In a plasma chamber with five stacked shelves, the second and fourth are earthed and the others carry radio-frequency power. One part at the left rear must earth these two, stop them when they are pushed in, and hold their spring contacts; 60 are needed a year. Heights count from the middle shelf's top face, depths from the earthed aluminium back wall. The earthed shelves' tops are at -70 and +70 mm. From 188 to 211 mm left of the chamber's centre, every shelf, there a flat 2 mm sheet, must end 38 mm from the wall; nearer the centre it runs on to 2.5 mm. Each contact is a leaf 16 mm wide that stands upright against the part up to 23 mm above its shelf, with a vented M4 screw at 16 mm, 203 mm left of centre. The wall has blind M5 threads at -30 and +40 mm, 204 mm left of centre. Surroundings: 10 Pa, oxygen or argon plasma.

Two shelves must touch this part and the live one between them must not, which makes it a comb with two teeth.

It is milled in one piece from 6061 flat bar, 20 mm wide and 172 mm long. One piece leaves no joints in the earth path, and bare aluminium withstands the plasma and makes contact with the wall it is screwed to.

The spine is 10 mm thick and lies flat on the wall, so the live shelf's corner is 28 mm in front of it; sideways, 6 mm remain to that shelf's longer middle part. The teeth reach 38 mm out and end where the shelves must stop. Each begins 8 mm below its shelf's top face, so that the 2 mm sheet meets it squarely, and rises 24 mm above, which backs the contact's upright leaf over its full height.

Two 5.5 mm holes in the spine between the teeth take vented M5 screws, which can be reached from the chamber's mouth. The M4 threads for the contacts are 10 mm deep and sit 1 mm off the bar's centreline, in line with the leaves.

The part in OpenSCAD (millimetres):

```openscad
// Earth bus bar. The origin lies 204 mm left of the chamber's centre, 38 mm in front of
// the back wall and level with the middle shelf's top face; +y runs toward the wall.

$fn = 96;
eps = 0.01;

PITCH_M4 = 0.7;
CORE_M4 = 3.3;
CLEAR_M5 = 5.5;
ROOM_D = 380;
SEAL_Y = -22;  // the chamber's mouth; like BACK_Y and BUS_STOP_Y it counts from the machine's front
BACK_Y = SEAL_Y + ROOM_D;
SHELF_PITCH = 70;
BUS_W = 20;
BUS_T = 10;
BUS_STOP_Y = 320;
TOOTH_UNDER = 8;
TOOTH_OVER = 24;
CONTACT_T = 0.5;

levels = [-1, 1];
back = BACK_Y - BUS_STOP_Y;
EARTH_BUS_SCREWS = [for (z = [-30, 40]) [0, back - BUS_T, z]];
CONTACT_SCREWS = [for (level = levels) [1, -CONTACT_T, level * SHELF_PITCH + 16]];

module block(x0, x1, y0, y1, z0, z1) {
    translate([x0, y0, z0])
        cube([x1 - x0, y1 - y0, z1 - z0]);
}

// Holes from the places, deep into the work along +y.
module drill(d, places, deep) {
    for (place = places)
        translate(place)
            rotate([-90, 0, 0])
                translate([0, 0, -eps])
                    cylinder(d = d, h = deep + eps);
}

// Blind M4 threads; the core hole runs on by so many pitches.
module tap_m4(places, deep, run_on = 3) {
    drill(4, places, deep);
    drill(CORE_M4, places, deep + run_on * PITCH_M4);
}

difference() {
    union() {
        block(-BUS_W / 2, BUS_W / 2, back - BUS_T, back,
              levels[0] * SHELF_PITCH - TOOTH_UNDER, levels[1] * SHELF_PITCH + TOOTH_OVER);
        for (level = levels)
            block(-BUS_W / 2, BUS_W / 2, 0, back,
                  level * SHELF_PITCH - TOOTH_UNDER, level * SHELF_PITCH + TOOTH_OVER);
    }
    drill(CLEAR_M5, EARTH_BUS_SCREWS, BUS_T + eps);
    tap_m4(CONTACT_SCREWS, 10.5);
}
```
